A hollow-shaft stepper motor needs its rear end closed. The part holds the bearing that takes all axial load, and shelters the lead's socket. Datum: the stator's rear face, z rearward, x toward the socket.

- Stator 20 mm square, bore 11.6 mm; rotor air gap 0.05 mm. The rotor core ends at z -1.3. The coil ends and their former stand up to z 2, from 12.8 to 17.1 mm across flats.
- Bearing 10 mm outside, z 3 to 7, loaded with 40 N either way. A DIN 7993 B10 wire ring, centred at z 2.65, holds it on the stator side.
- A 6.4 mm turning nose reaches the bearing from behind; an 11 mm hub turns from z 9.
- Four M2 screws on a 16 mm square; heads 3.5 × 1.4 mm, seated at z 6.
- Part-octagonal board, 17 mm across flats, bore 13 mm, top at z 2.8, pins to 3.2. Its 8.6 mm wide tongue, and the former's equally wide shelf under it, reach x 12.4.
- Socket on the tongue: 6.75 mm wide, x 9.05 to 12.25, up to z 7, plugged from behind. Unplugging must not lift the board off its pins.
- 3,000 a year, indoors.

Recess, socket bay and screw reliefs would mean long milling on 3,000 parts, so the shape is die-cast in A380 with 1° to 3° of draft. An 11.595 mm spigot and the 10.01 mm bearing seat are then turned in one chucking, because the air gap is 0.05 mm.

The seat ends at z 7 on a 1 mm floor, which takes the rearward 40 N. A 10.8 mm groove holds the wire ring for the other direction. The 7.5 mm hole clears the turning nose, and the cap ends at z 8, 1 mm short of the hub.

The recess is 3.8 mm deep, 0.6 mm beyond the pins. Two cheeks flank the 7.2 mm socket bay. Below them a 9 mm wide window lets the tongue out, so the cheeks overhang it by about 0.65 mm on each side and stop the board after 0.2 mm when the plug is pulled. Corner reliefs 2 mm deep sink the screw heads.

CAD program (build123d, mm):

```python
"""Rear cap."""

from math import radians, tan
from build123d import *

BREAK = 0.2
LEAD_IN = 0.3
CLOSE = 0.01  # a ground shaft or ring that slides
DRAFT_OUT, DRAFT_IN = 1, 3  # of the die-cast cap
CLIP_WIRE, CLIP_GROOVE_W = 0.8, 0.9  # wire rings DIN 7993
FRAME, FRAME_R = 20, 1
FRONT_CAP_L, STACK_L, REAR_CAP_L = 5, 25, 8
MOTOR_L = FRONT_CAP_L + STACK_L + REAR_CAP_L
STACK_REAR_AT = -FRONT_CAP_L - STACK_L
HOLE_PITCH = 16
TIE_HOLE = 2.2
RELIEF, RELIEF_DEPTH, RELIEF_R, RELIEF_EDGE_R = 5, 2, 2.5, 0.4  # the rear corners, for the screw heads
RECESS_AF, RECESS_R, CAST_R = 17.6, 1, 0.5  # octagonal room for the coil ends
REAR_RECESS = 3.8
CAP_HUB_D, CAP_SPIGOT_H, CAP_HOLE = 12.2, 0.8, 7.5
CAP_FLOOR = 1  # behind the bearing
BAY_W, BAY_X, CHEEK_T, CHEEK_X = 7.2, 8.8, 1.9, 12  # the socket's bay and its two cheeks
WINDOW_W, WINDOW_H = 9, 3  # the cheeks overhang the board's tongue, and take the pull of the plug
STATOR_BORE = 11.6
SPIGOT_PLAY = 0.005  # the cap centres the rotor's rear end in its air gap by this fit
CAP_SPIGOT_D = STATOR_BORE - SPIGOT_PLAY
POLES = 8
BOARD_BORE = 13
BEARING_D = 10
BEARING_W = 4
BEARING_SEAT = BEARING_D + CLOSE  # G6
REAR_BEARING_AT = -MOTOR_L + CAP_FLOOR
LOCK_RING_BORE = 9.2
LOCK_RING_STAND = 0.35
LOCK_RING_AT = REAR_BEARING_AT + BEARING_W + LOCK_RING_STAND
LOCK_GROOVE_D, LOCK_GROOVE_Z = LOCK_RING_BORE + 2 * CLIP_WIRE, STACK_REAR_AT - LOCK_RING_AT
UP = (Align.CENTER, Align.CENTER, Align.MIN)
DOWN = (Align.CENTER, Align.CENTER, Align.MAX)
OUTWARD = (Align.MIN, Align.CENTER)


def half_section(*corners):
    """The sketch of a round piece, from corners given as (diameter, z)."""
    with BuildSketch(Plane.XZ) as section:
        with BuildLine():
            Polyline(*[(d / 2, z) for d, z in corners], close=True)
        make_face()
    return section.sketch


def steps(start, *lands):
    """The sketch of a stepped round that begins at z = start; each land is (diameter, z at its end)."""
    corners = [(0, start)]
    for d, end in lands:
        corners += [(d, corners[-1][1]), (d, end)]
    return half_section(*corners, (0, lands[-1][1]))


def rims(piece, *places):
    """The circular edges at the given (diameter, z)."""
    return [edge for edge in piece.edges().filter_by(GeomType.CIRCLE) for d, z in places
            if abs(2 * edge.radius - d) < 1e-3 and (edge.arc_center - Vector(0, 0, z)).length < 1e-3]


def octagon(across_flats, corner=0):
    with BuildSketch() as outline:
        RegularPolygon(across_flats / 2, POLES, major_radius=False, rotation=180 / POLES)
        if corner:
            fillet(outline.vertices(), corner)
    return outline.sketch


def cap_shell(length, recess):
    """The cap's plain shape as cast: the square, and the room for the coil ends round the hub. z = 0 lies on the stator."""
    with BuildPart() as shell:
        with BuildSketch():
            RectangleRounded(FRAME, FRAME, FRAME_R)
        extrude(amount=length, taper=DRAFT_OUT)
        extrude(octagon(RECESS_AF, RECESS_R), amount=recess, taper=DRAFT_IN, mode=Mode.SUBTRACT)
        Cone(CAP_HUB_D / 2, CAP_HUB_D / 2 + recess * tan(radians(DRAFT_IN)), recess, align=UP)
        fillet(shell.edges().filter_by_position(Axis.Z, recess - 0.01, recess + 0.01), CAST_R)
    return shell.part


def with_bearing_seat(shell, height):
    """A cap with its spigot for the stator's bore and its bearing seat, which run true to each other."""
    with BuildPart() as cap:
        add(shell)
        Cylinder(CAP_SPIGOT_D / 2, CAP_SPIGOT_H, align=DOWN)
        revolve(steps(-CAP_SPIGOT_H, (BEARING_SEAT, height - CAP_FLOOR), (CAP_HOLE, height)), Axis.Z, mode=Mode.SUBTRACT)
        chamfer(rims(cap, (CAP_SPIGOT_D, -CAP_SPIGOT_H)), BREAK)
        chamfer(rims(cap, (BEARING_SEAT, -CAP_SPIGOT_H)), LEAD_IN)
    return cap.part


def rear_shell():
    """The rear cap as cast, with the socket's bay and the corner reliefs."""
    with BuildPart() as shell:
        add(cap_shell(REAR_CAP_L, REAR_RECESS))
        with BuildSketch():
            with Locations((BAY_X, 0)):
                RectangleRounded(CHEEK_X - BAY_X, BAY_W + 2 * CHEEK_T, LEAD_IN, align=OUTWARD)
        extrude(amount=REAR_CAP_L, taper=DRAFT_OUT)
        with BuildSketch():  # the bay opens to the rear
            with Locations((BAY_X, 0)):
                Rectangle(FRAME, BAY_W, align=OUTWARD)
        extrude(amount=REAR_CAP_L, taper=-DRAFT_OUT, mode=Mode.SUBTRACT)
        with BuildSketch():  # window for the board's tongue
            with Locations((BOARD_BORE / 2, 0)):
                Rectangle(FRAME, WINDOW_W, align=OUTWARD)
        extrude(amount=WINDOW_H, taper=DRAFT_OUT, mode=Mode.SUBTRACT)
        with BuildSketch():  # the bay opens into the recess
            with Locations((BOARD_BORE / 2, 0)):
                Rectangle(FRAME, BAY_W, align=OUTWARD)
        extrude(amount=REAR_RECESS, taper=DRAFT_OUT, mode=Mode.SUBTRACT)
        with BuildSketch(Plane.XY.offset(REAR_CAP_L)):
            with GridLocations(FRAME, FRAME, 2, 2):
                RectangleRounded(2 * RELIEF, 2 * RELIEF, RELIEF_R)
        extrude(amount=-RELIEF_DEPTH, taper=DRAFT_IN, mode=Mode.SUBTRACT)
        rim = shell.edges().group_by(Axis.Z)[-1]
        fillet(rim.filter_by(lambda edge: min(abs(edge.center().X), abs(edge.center().Y)) > FRAME / 2 - RELIEF - 0.01), RELIEF_EDGE_R)
        with Locations((FRAME / 2, 0, REAR_CAP_L)):  # the cheeks end level with the reliefs
            Box(FRAME, FRAME, RELIEF_DEPTH, align=(Align.MIN, Align.CENTER, Align.MAX), mode=Mode.SUBTRACT)
    return shell.part


with BuildPart() as cap:
    add(rear_shell())
    with GridLocations(HOLE_PITCH, HOLE_PITCH, 2, 2):
        Hole(TIE_HOLE / 2)
    with Locations((0, 0, LOCK_GROOVE_Z)):
        Cylinder(LOCK_GROOVE_D / 2, CLIP_GROOVE_W, mode=Mode.SUBTRACT)

result = with_bearing_seat(cap.part, REAR_CAP_L)
```
